When power fails, a robot's wrist is held by a 4 mm pin that springs up beside the motor's shaft, 22 mm from its axis, and catches this wheel. The wheel is clamped between two friction washers, 34 mm outside, on a hub 24 mm across, and slips at 0.9 N m, so it must turn freely on that hub. The washers leave 4 mm between them. Magnetic encoder rings turn 3.5 mm above it and 7 mm below. The pin should catch within 60° of rotation, and must find a gap easily while the wheel spins. The space is dry but unlubricated, and 450 wheels are wanted a year.

The outline is flat, so the wheel is laser-cut from 4 mm sheet and tumbled. Stainless 304 is hardly magnetic, which matters between two encoder rings, and it will not rust against the friction washers.

Six spokes give the pin a catch every 60°. They are 5 wide and end on a 52 mm circle, 2 beyond the pin's outer edge. At the pin's radius the gaps between them are about 18 wide, so a 4 mm pin has plenty of room to rise.

The middle is a disc 36 across, 1 larger all round than the washers and still 2 clear of the pin. Its bore is 24.3, loose on the hub.

Because the clutch slips at 0.9 N m, the pin's steady push is at most 0.9 / 0.022 = 41 N. The first blow is to be tested. At a spoke's root, 4 mm inwards, that bends a 4 × 5 section with 41 × 4 / 16.7 = 10 MPa.

CAD program (FreeCAD, mm):

```python
"""Small star wheel."""

import FreeCAD as App
import Part
from FreeCAD import Vector

Z = Vector(0, 0, 1)
STAR_THICKNESS = 4
CLUTCH_PLAY = 0.3


class Train:
    """What turns with a joint's motor."""

    def __init__(self, star, solenoid, sleeve):
        self.star = star
        self.solenoid = solenoid  # its distance from the axis
        self.sleeve = sleeve  # of the clutch's hub: diameter, groove


LIGHT = Train(star=52, solenoid=22, sleeve=(24, 22.9))
STAR_SPOKES, STAR_SPOKE = 6, 5

train = LIGHT

spoke = Part.makeBox(train.star / 2, STAR_SPOKE, STAR_THICKNESS, Vector(0, -STAR_SPOKE / 2, 0))
tip_edges = [e for e in spoke.Edges if e.BoundBox.ZLength > STAR_THICKNESS / 2 and e.CenterOfMass.x > train.star / 4]
spoke = spoke.makeFillet(1, tip_edges)
spokes = [spoke.rotated(Vector(0, 0, 0), Z, i * 360 / STAR_SPOKES) for i in range(STAR_SPOKES)]

wheel = Part.makeCylinder(train.solenoid - 4, STAR_THICKNESS).multiFuse(spokes)
wheel = wheel.cut(Part.makeCylinder((train.sleeve[0] + CLUTCH_PLAY) / 2, STAR_THICKNESS + 2, Vector(0, 0, -1)))

result = wheel.removeSplitter()
Part.show(result)
```
